One insulating body must hold forty contacts and present two SFP card sockets; 300,000 a year, V-0, -40 to +85 °C.

Millimetres: x from the cage's rear, z from its roof, y from the centre.
- Cage: inside x 0.25, z 0.25, y ±7.0. Tabs reach in to y ±5.9: x 4.85–8.45 at z 8.25–8.5, and x 12.75–15.35 at z 5.4–5.65. It enters from behind and stops on them.
- Floor plate rests at z 24.75, from x 14.8; two notches in its rear edge, 1.4 wide at y ±4.5, run to x 15.35.
- Board: z 25.25; holes 1.85 at (2.15, -5.5) and (9.65, 5.5).
- Ten contact wafers, 0.8 thick, from behind: x 0.45–13.7, z 2.3–25.2. Alternate ones are cut back 0.45 in front, at the roof or at the board. Hooks at z 12.5 catch at x 14.57. Pressing: 600 N.
- Beams: z 5.25/7.25 and 17.75/19.75, tips at x 22.6; 0.25 thick, and 0.2 off their wafers' middles, to +y on a card's roof side and to -y on its board side.
- Cards: 9.2 x 1.0 ±0.1, centred at z 6.25/18.75, ending at x 19.0.
- Module rears: x 15.8; shoulder 2.0 ±0.25 outside each card.

Injection-moulded PPS-GF40 is stiff and inherently flame retardant. Slides form the flanks, posts and wafer seat.

The wafers enter a pocket from behind. Its roof, 2.0 thick, backs them against the 600 N. Ribs 0.4 deep fill the cut-backs, so each slot takes only its own pattern. At the board, undrafted rails 8.04 apart hold the 8.0 stack, and so keep the tails true to the posts. Elsewhere the pocket has 0.5° of draft. A window in the front wall takes the hooks.

Two noses, 11.2 x 4.5, enter the modules. A module shoulder at its lowest can meet the nose, so that edge has a chamfer of about 0.6. Card slots are 9.4 x 1.15 with a 0.45 lead-in, and each beam has its own groove.

Cored pillars fill the cage's width. Grooves in the flanks let the cage's tabs in and stop on them with 0.05 of play. The posts are 1.75 across and 3.45 high, with tapered tips.

CAD program (CadQuery, mm):

```python
"""Connector housing."""

from math import radians, tan
import cadquery as cq

T, R = 0.25, 0.3                        # shield sheet, and its inner radius for folds along the grain
FOLD = R + T
PLAY, ROOM = 0.05, 0.25                 # at a seat or stop; where pieces must pass
HEIGHT = 25.0
PORT_H = 8.95
MIDDLE = HEIGHT / 2
BOARD = HEIGHT + T                      # pin shoulders and housing seat on the host board here
LOCKS = [(4.85, 8.8, 3.6), (12.75, 5.95, 2.6)]  # the cage's tabs: rear end and z of each root, and width
DECK_Z = T + PORT_H
DRAFT = 0.5
CARD_ZS = (DECK_Z - 2.95, HEIGHT - DECK_Z + 2.95)  # cards of SFP modules that float in mid-port
BACK, FRONT, POCKET_X = T + PLAY, 14.55, 13.7
BODY_W, RIB_W, WALL = 9.9, 13.8, 0.9
POCKET_W, POCKET_Z = 8.2, 2.4           # its roof bears the 600 N that seat the tails
PILLAR_XS, PILLAR_W = (BACK, 7.6), 3.5
LUG_X, FLANGE_TOP = 15.1, 24.2
LEDGE_X = 15.4                          # the floor's rear corners rest on two ledges
POSTS = [(2.15, -5.5), (9.65, 5.5)]     # for board holes of 1.85
POST_D, POST_H, POST_TIP_D, POST_TIP_H = 1.75, 3.45, 1.0, 1.1
NOSE_X, NOSE_W, NOSE_H, NOSE_CHAMFER = 23.8, 11.2, 4.5, 0.7
SLOT_X, SLOT_W, SLOT_H, LEAD_IN = 18.4, 9.4, 1.15, 0.45  # for the SFP card, 9.2 x 1.0 +-0.1
COMB_X, COMB_H = 20.0, 2.9
GROOVE = [(0, 0.29), (0.5, 0.19), (2.9, 0.19)]  # half a beam's groove, with its funnel
PITCH, ROW_SHIFT = 0.8, 0.2             # SFP contacts: the two rows of a slot lie 0.4 apart
WAFER_YS = [PITCH * (i - 4.5) for i in range(10)]
STACK_W = PITCH * len(WAFER_YS)
WAFER_X, WAFER_STEP, WAFER_STEP_Z = 1.45, 0.45, 23.0
RAIL_Z = WAFER_STEP_Z + ROOM
FIT = 0.02
HOOK_H = 0.8
BARB = 0.35
BEAM_ROOM = 3.4


def mirrored(outline):
    """The closed outline whose upper half is given."""
    return outline + [(u, -v) for u, v in reversed(outline)]


def box(x0, x1, y0, y1, z0, z1):
    return cq.Workplane("XY", origin=(x0, y0, z0)).box(x1 - x0, y1 - y0, z1 - z0, centered=False)


def drafted(x0, x1, z, width, height, angle):
    """A block along x, width by height at x0, whose sides open by an angle towards x1."""
    grow = 2 * abs(x1 - x0) * tan(radians(angle))
    return (
        cq.Workplane("YZ", origin=(x0, 0, z))
        .rect(width, height)
        .workplane(offset=x1 - x0)
        .rect(width + grow, height + grow)
        .loft()
    )


def ribs(pattern, z0, z1):
    """A rib in the step of each wafer of one pattern; between them lie the slots of the others. The outermost runs into the wall."""
    bars = cq.Workplane("XY")
    for y in WAFER_YS[pattern::2]:
        y0, y1 = [y + side * (PITCH / 2 - FIT) if abs(y + side * PITCH) < STACK_W / 2 else side * POCKET_W for side in (-1, 1)]
        bars.add(box(POCKET_X - WAFER_STEP + PLAY, FRONT, y0, y1, z0, z1).edges("|Z").fillet(0.15))
    return bars


def wafer_seat():
    """The pocket's mouth at the board: its undrafted rails hold the tails true to the posts."""
    rail = [(BACK, STACK_W / 2 + ROOM), (WAFER_X, STACK_W / 2 + FIT), (POCKET_X, STACK_W / 2 + FIT)]
    seat = cq.Workplane("XY", origin=(0, 0, RAIL_Z)).polyline(mirrored(rail)).close().extrude(BOARD - RAIL_Z)
    return seat.cut(ribs(1, RAIL_Z, BOARD))


def housing_pocket():
    """The room for wafers, hooks and beams, which opens to the back."""
    room = drafted(POCKET_X, BACK, (POCKET_Z + BOARD) / 2, POCKET_W, BOARD - POCKET_Z, DRAFT)
    room = room.cut(box(BACK - 1, FRONT, -POCKET_W, POCKET_W, RAIL_Z, BOARD + 1))
    room = room.cut(ribs(0, 0, CARD_ZS[0] - BEAM_ROOM / 2 - ROOM))
    # Window for the hooks; its edge holds the wafers to the roof
    room = room.union(
        box(POCKET_X, FRONT, -POCKET_W / 2, POCKET_W / 2, MIDDLE - HOOK_H / 2 - BARB - ROOM, MIDDLE + HOOK_H / 2 + FIT)
    )
    taper = (COMB_X - POCKET_X) * tan(radians(DRAFT))
    for z in CARD_ZS:
        room = room.union(drafted(POCKET_X, COMB_X, z, POCKET_W, COMB_H + 2 * taper, -DRAFT))
    # A groove for each beam
    groove = mirrored(GROOVE)
    for side in (-1, 1):
        grooves = (
            cq.Sketch()
            .push([(0, y - side * ROW_SHIFT) for y in WAFER_YS])
            .polygon(groove + groove[:1])
            .reset()
            .rect(2 * (NOSE_X - COMB_X), POCKET_W - 2 * taper, mode="i")
        )
        for z in CARD_ZS:
            room = room.union(
                cq.Workplane("XY", origin=(COMB_X, 0, z + side * COMB_H / 2))
                .placeSketch(grooves)
                .extrude(-side * ((COMB_H - SLOT_H) / 2 + PLAY))
            )
    return room


def card_slots():
    """Both card slots with their lead-ins, which open to the front. They guide a card by its edges, and the combs clear its pads."""
    slots = cq.Workplane("XY")
    for z in CARD_ZS:
        slots.add(
            drafted(SLOT_X, NOSE_X, z, SLOT_W, SLOT_H, DRAFT)
            .union(drafted(SLOT_X, NOSE_X, z, POCKET_W - 2 * PLAY, SLOT_H + 2 * PLAY, DRAFT))
            .union(drafted(NOSE_X - LEAD_IN, NOSE_X, z, SLOT_W, SLOT_H, 45))
        )
    return slots


(rear_x, rear_z, _), (front_x, front_z, _) = LOCKS
under, over, way = rear_z - FOLD - ROOM, front_z - R + ROOM, 1.5
rib_ys = (-RIB_W / 2, -BODY_W / 2)

# Cored pillars and flange of one side, with a ledge, a stop and a way in for each of the shell's tabs
flank = box(FRONT - WALL, FRONT, *rib_ys, BACK, FLANGE_TOP)
for x in PILLAR_XS:
    flank = flank.union(box(x, x + PILLAR_W, *rib_ys, BACK, BOARD))
flank = (
    flank
    .union(box(PILLAR_XS[0] + PILLAR_W, PILLAR_XS[1], *rib_ys, under - WALL, under + way))
    .union(box(PILLAR_XS[1] + PILLAR_W, FRONT, *rib_ys, over - way, over + WALL))
    .cut(box(rear_x - PLAY, FRONT, *rib_ys, under, under + way))
    .cut(box(front_x - PLAY, FRONT, *rib_ys, over - way, over))
)
for x in PILLAR_XS:
    for z0, z1 in ((BACK + WALL, under - WALL), (under + way + WALL, BOARD - 1.2)):
        flank = flank.cut(box(x + WALL, x + PILLAR_W - WALL, *rib_ys, z0, z1).edges("|Y").fillet(0.5))
# The pillars seat on the shell's roof, clear of its folds
flank = flank.edges("|X").edges("<Z").edges("<Y").chamfer(R)
# Lug, which lies in a notch of the floor plate
flank = flank.union(box(FRONT, LUG_X, -BODY_W / 2, -BODY_W / 2 + WALL, WAFER_STEP_Z, BOARD))
# Ledge under the floor plate
flank = flank.union(box(FRONT, LEDGE_X, *rib_ys, WAFER_STEP_Z, HEIGHT - T))

# Body, with draft on its roof
housing = (
    cq.Workplane("XZ")
    .polyline([(BACK, BACK), (FRONT, BACK + (FRONT - BACK) * tan(radians(DRAFT))), (FRONT, BOARD), (BACK, BOARD)])
    .close()
    .extrude(BODY_W / 2, both=True)
    .union(flank)
    .union(flank.mirror("XZ"))
)

# Noses, each chamfered on its outer side: the first towards the roof, the second towards the board
nose_l = NOSE_X - FRONT
shrink = nose_l * tan(radians(DRAFT))
nose_root = cq.Sketch().rect(NOSE_W, NOSE_H).vertices().fillet(0.4)
nose_tip = cq.Sketch().rect(NOSE_W - 2 * shrink, NOSE_H - 2 * shrink).vertices().fillet(0.4 - shrink)
for z, side in zip(CARD_ZS, (-1, 1)):
    corner = (
        cq.Workplane("XZ", origin=(NOSE_X, 0, z + side * NOSE_H / 2))
        .polyline([(0, 0), (-NOSE_CHAMFER, 0), (0, -side * NOSE_CHAMFER)])
        .close()
        .extrude(NOSE_W / 2, both=True)
    )
    nose = (
        cq.Workplane("YZ", origin=(FRONT, 0, z))
        .placeSketch(nose_root, nose_tip.moved(cq.Location(cq.Vector(0, 0, nose_l))))
        .loft()
        .cut(corner)
    )
    housing = housing.union(nose)

for x, y in POSTS:
    housing = housing.union(
        cq.Workplane("XZ", origin=(x, y, BOARD))
        .polyline([(0, 0), (POST_D / 2, 0), (POST_D / 2, POST_H - POST_TIP_H), (POST_TIP_D / 2, POST_H), (0, POST_H)])
        .close()
        .revolve(360, (0, 0, 0), (0, 1, 0))
    )

result = housing.cut(housing_pocket()).cut(wafer_seat()).cut(card_slots())
```
